The angle of a robot's ankle, arch and toe joints is read by small potentiometers at the ends of their shafts. Design one pin for all three that turns the sensor with the shaft.

Each shaft has an M4 thread in its end, 10 mm deep; at arch and toe its first 1.3 mm is opened to 4.2 mm, and at the ankle two loose washers, 1.6 mm together, lie on it. At arch and toe, the pin must also clamp a side plate against the shaft's shoulder. Its seat there is this plate, which has a 6.5 mm hole and stands 0.1 mm above the shaft's end. The sensor's rotor has a 4 mm D-shaped bore with its flat 1.5 mm from the centre. Measured from the pin's seat, the rotor lies between 3.5 and 5.3 mm at arch and toe, and between 7.5 and 9.3 mm at the ankle. There, the pin's head turns inside an 11 mm hole.

Under load, the ankle's shaft bends and its end moves up to 0.32 mm sideways, always the same way. This mustn't press on the rotor. Twelve a year.

The pin doubles as the shaft's end screw, which saves a separate coupling. It has an M4 end 8 mm long, a head and a stub.

The head is 10 mm across, to turn freely in the 11 mm hole, and 2.5 mm high, to stay below the nearest rotor at 3.5 mm. Two flats 8 mm apart take a spanner, which also sets the stub's angle before the shaft is clamped.

The stub is 4 mm across and 7 mm long. It ends 9.5 mm above the seat, so it passes through the rotor at all three joints. Its flat, 1.5 mm from the centre, drives the rotor.

For the ankle, one side of the stub is cut back by 0.35 mm, so it can slide along its flat by more than the shaft's 0.32 mm. The cost is some play in the reading, estimated at 2.4° either way.

The pin is turned from both ends. Flats and relief are milled, and it is blackened. The 1.2 mm under the head is left plain.

CAD program (OpenSCAD, mm):

```openscad
// A shaft's end screw, with a flatted stub that turns the potentiometer
// Pot pin.

$fn = 96;

EDGE = 0.3;
PIN_HEAD_D = 10;
PIN_HEAD_H = 2.5;
PIN_FLATS = 8;
PIN_D = 4;
PIN_L = 7;
PIN_FLAT = 1.5;
PIN_THREAD = 8;
PIN_FLOAT = 0.35;               // by which the stub can slide along its flat in the rotor, as the ankle's shaft bends and its end dips
EPS = 0.01;

// A turned body from its half section: [diameter, z].
module turned(corners) {
    rotate_extrude()
        polygon([for (c = corners) [c[0] / 2, c[1]]]);
}

module threaded_head() {
    difference() {
        turned([[0, -PIN_THREAD], [3, -PIN_THREAD], [4, 0.5 - PIN_THREAD], [4, 0], [PIN_HEAD_D, 0],
                [PIN_HEAD_D, PIN_HEAD_H], [0, PIN_HEAD_H]]);
        for (s = [-1, 1])
            translate([0, s * (PIN_FLATS + PIN_HEAD_D) / 2, PIN_HEAD_H / 2])
                cube([PIN_HEAD_D, PIN_HEAD_D, PIN_HEAD_H + 2 * EPS], center = true);
    }
}

module stub() {
    top = PIN_HEAD_H + PIN_L;
    root = PIN_HEAD_H - EPS;    // sunk into the head
    difference() {
        turned([[0, root], [PIN_D, root], [PIN_D, top - EDGE], [PIN_D - 2 * EDGE, top], [0, top]]);
        translate([0, 0, root - EPS])
            linear_extrude(PIN_L + 3 * EPS) {
                translate([-PIN_D, PIN_FLAT])
                    square([2 * PIN_D, PIN_D]);
                translate([PIN_FLOAT, 0])
                    difference() {
                        translate([-PIN_D, -PIN_HEAD_D / 2])
                            square([PIN_D, PIN_HEAD_D]);
                        circle(d = PIN_D);
                    }
            }
    }
}

module pot_pin() {
    union() {
        threaded_head();
        stub();
    }
}

pot_pin();
```
